- Stops a motor's front bearing from leaving its seat when the shaft is pushed inwards with 392 N.
- Datum: end face of the boss that holds the bearing.
- Bearing 25 x 62 x 17; its outer ring stands 0.15 proud of that face.
- The inner ring, 37 across, and a shaft of up to 38 turn at up to 3000 rpm and must not be touched.
- Three M3 threads in the boss, on a 69 circle, 120° apart.
- Coil ends surround the place from 81 across outwards.
- The rotor turns 6.3 above the face; screw heads 3 high must fit below it.
- Warm, closed space, no service for 20,000 h.
- 10,000 a year.

This is a flat job, so it gets a flat part: a ring of DC01 steel, 2 thick, pierced and blanked in one die and zinc-plated against rust.

The hole is 55 across. It covers the bearing's outer ring from there to 62 and stays 9 a side clear of the inner ring. The outside is 78, which leaves 2.8 of metal beyond each 3.4 screw hole and 1.5 to the coil ends.

Because the bearing stands 0.15 proud, the screws pull the plate on to the bearing before it can reach the boss. The ring is therefore clamped and not merely caged. The push of 392 N comes to 131 N a screw.

Plate and heads together end 5.15 above the boss, about 1.2 short of the rotor.

CAD program (FreeCAD, mm):

```python
"""Bearing retainer. z = 0 is its face on the bearing, 0.15 above the boss's end face; z points to the rotor."""

import math
import FreeCAD as App
import Part
from FreeCAD import Vector

CLEAR = {3: 3.4, 6: 6.6}  # clearance holes by thread
ABUTMENT_D = 55
RETAINER_D = 78
RETAINER_T = 2
RETAINER_CIRCLE = 69
RETAINER_SCREWS = 3


def polar(d, angle):
    """The point at that angle on a circle of diameter d."""
    return d / 2 * math.cos(math.radians(angle)), d / 2 * math.sin(math.radians(angle))


RETAINER_POINTS = [polar(RETAINER_CIRCLE, k * 360 / RETAINER_SCREWS) for k in range(RETAINER_SCREWS)]

plate = Part.makeCylinder(RETAINER_D / 2, RETAINER_T)
plate = plate.cut(Part.makeCylinder(ABUTMENT_D / 2, RETAINER_T))
for x, y in RETAINER_POINTS:
    plate = plate.cut(Part.makeCylinder(CLEAR[3] / 2, RETAINER_T, Vector(x, y, 0)))

result = plate
Part.show(result)
```
